A bar with a camera and a lamp tilts between two hangers under water; a motor turns one end, and this part carries the other. Take the hanger's outer face as datum. The hanger is 10 mm thick and holds a plastic bush of 10 mm bore. The bar's end face lies at 11.1 mm, and a 10 mm socket runs 19 mm into it. At 20.1 mm a 4.5 mm hole leads from the bar's back into the socket, for an M4 × 12 screw whose tip ends 4 mm past the socket's axis. The part must turn with the bar and come out for service. It carries half of a 1 kg load, 10 N at a 2 g jolt. Twelve a year, in fresh water.

With 10 N on a 10 mm pin, strength decides nothing; wear, rust and removal do. Stainless 316 bar gives the plastic bush a smooth surface that stays clean in water.

The pin is turned to 9.97 mm, so it slides into both the socket and the bush. At 29.1 mm long it ends flush with the hanger's outer face and reaches 18 mm into the socket, 1 mm short of its floor.

An M4 thread runs right across it, 20.1 mm from the outer end. The screw from the bar's back engages about 9 mm of that thread and draws the pin against the socket's wall, so it turns with the bar and can't creep out. No nut or clip is needed in the narrow gap beside the hanger. Both ends have a 0.5 mm chamfer for fitting.

For service the hanger comes off first: with the vehicle's float lifted off, its two M5 screws are undone from above and it slides outward off the pin. That leaves 29.1 − 18 = 11.1 mm of pin standing out of the bar, by which it is drawn once the M4 screw is out.

CAD program (build123d, mm):

```python
"""Idler pin."""

import math
from build123d import *

EDGE = 0.5
BAR_L = 178
TILT_SHAFT_D = 10
BAR_SOCKET = 18
BAR_SCREW_IN = 9
HANGER_T = 10
HANGER_Y = BAR_L / 2 + 1.1
X, Y, Z = Vector(1, 0, 0), Vector(0, 1, 0), Vector(0, 0, 1)
DOWN = (Align.CENTER, Align.CENTER, Align.MAX)


def axis(origin, way=Z, across=None):
    """A place whose z axis points along way."""
    return Location(Plane(origin, x_dir=across or (Y if abs(Vector(way).X) > 0.9 else X), z_dir=way))


def polar(radius, angle):
    return radius * math.cos(math.radians(angle)), radius * math.sin(math.radians(angle))


def radial(radius, count, z, start=0):
    """Places round a cylinder, pointing outward."""
    return [axis((*polar(radius, a), z), (*polar(1, a), 0), Z) for a in (start + k * 360 / count for k in range(count))]


def half(*corners):
    """Half section of a turned piece from corners (diameter, z) or (diameter, z, chamfer)."""
    spots = [Vector(c[0] / 2, c[1]) for c in corners]
    points = []
    for k, corner in enumerate(corners):
        beside = (spots[k - 1], spots[(k + 1) % len(spots)])
        points += [spots[k] + (other - spots[k]).normalized() * corner[2] for other in beside] if len(corner) > 2 else [spots[k]]
    with BuildSketch(Plane.XZ) as section:
        with BuildLine():
            Polyline(points, close=True)
        make_face()
    return section.sketch


def drilled(places, d, depth):
    with Locations(*places):
        Cylinder(d / 2, depth, align=DOWN, mode=Mode.SUBTRACT)


TILT_SHAFT_END = HANGER_Y + HANGER_T - BAR_L / 2 + BAR_SOCKET
TILT_CROSS_Z = TILT_SHAFT_END - BAR_SOCKET + BAR_SCREW_IN

d = TILT_SHAFT_D - 0.03
with BuildPart() as pin:
    revolve(half((0, 0), (d, 0, EDGE), (d, TILT_SHAFT_END, EDGE), (0, TILT_SHAFT_END)), Axis.Z)
    drilled(radial(d / 2, 1, TILT_CROSS_Z), 4, d)

result = pin.part
```
